A pool cleaner's turbine rotor, some gears and a cam all turn on one fixed shaft. Positions are measured along it from the rotor's middle, left positive.
- Seats in the plastic body: 6.47 mm bores from -46.8 to -43.8 mm and from 108.4 to 117.5 mm. Right of the first seat it lies in a slightly wider tube, which is open at the top from -75 mm on.
- Rotor, gears and cam have 6.6 mm bores and fill the length from -43.4 to 107.9 mm.
- Loads: about 30 N on the rotor, and 85 N from the cam at 101.5 mm. The rotor's vanes have 1.2 mm of clearance.
- The wheels turn at ±118 mm; stay within ±117.5 mm.
- A plastic fork, 2.2 mm thick with a 4.46 mm seat, drops on at -104.4 mm and must hold the shaft endwise.
- It is pushed in from the right, through the parts it carries.
- Chlorinated or salt water; 40,000 a year.

Ground quarter-inch bar, 6.35 mm, fits the seats with 0.12 mm to spare and needs no machining on its running surface. In 316 stainless, passivated, it suits pool water.

Between the seats it spans about 157 mm. The two loads bend it less than 0.2 mm at the rotor, well inside the vanes' 1.2 mm, with a stress of about 50 MPa.

The lathe only faces the ends, chamfers them by 0.8 mm and cuts one groove. The chamfers guide the shaft through rotor and gears during assembly. The groove is 4.4 mm in diameter and 2.4 mm wide, which gives the fork 0.2 mm of play. It lies near the right end, beyond both loads, so it doesn't weaken the bent length. The shaft is 228.2 mm long, from -111.2 to 117 mm. It fills the left seat and stops short of both wheels.

CAD program (CadQuery, mm):

```python
"""Turbine shaft."""

import cadquery as cq

THRUST_X = 117.5
SHAFT_D = 6.35
PIN_CHAMFER = 0.8
BODY_X = 111.2
SHAFT_END = THRUST_X - 0.5  # the turbine shaft runs on through the left wall's boss
RETAINER_X = -104.4
GROOVE_D = 4.4
GROOVE_W = 2.4

r, g, c = SHAFT_D / 2, GROOVE_W / 2, PIN_CHAMFER

shaft = (
    cq.Workplane("XZ")
    .polyline([
        (-BODY_X, 0),
        (-BODY_X, r - c),
        (c - BODY_X, r),
        (RETAINER_X - g, r),
        (RETAINER_X - g, GROOVE_D / 2),
        (RETAINER_X + g, GROOVE_D / 2),
        (RETAINER_X + g, r),
        (SHAFT_END - c, r),
        (SHAFT_END, r - c),
        (SHAFT_END, 0),
    ])
    .close()
    .revolve(360, (0, 0, 0), (1, 0, 0))
)

result = shaft
```
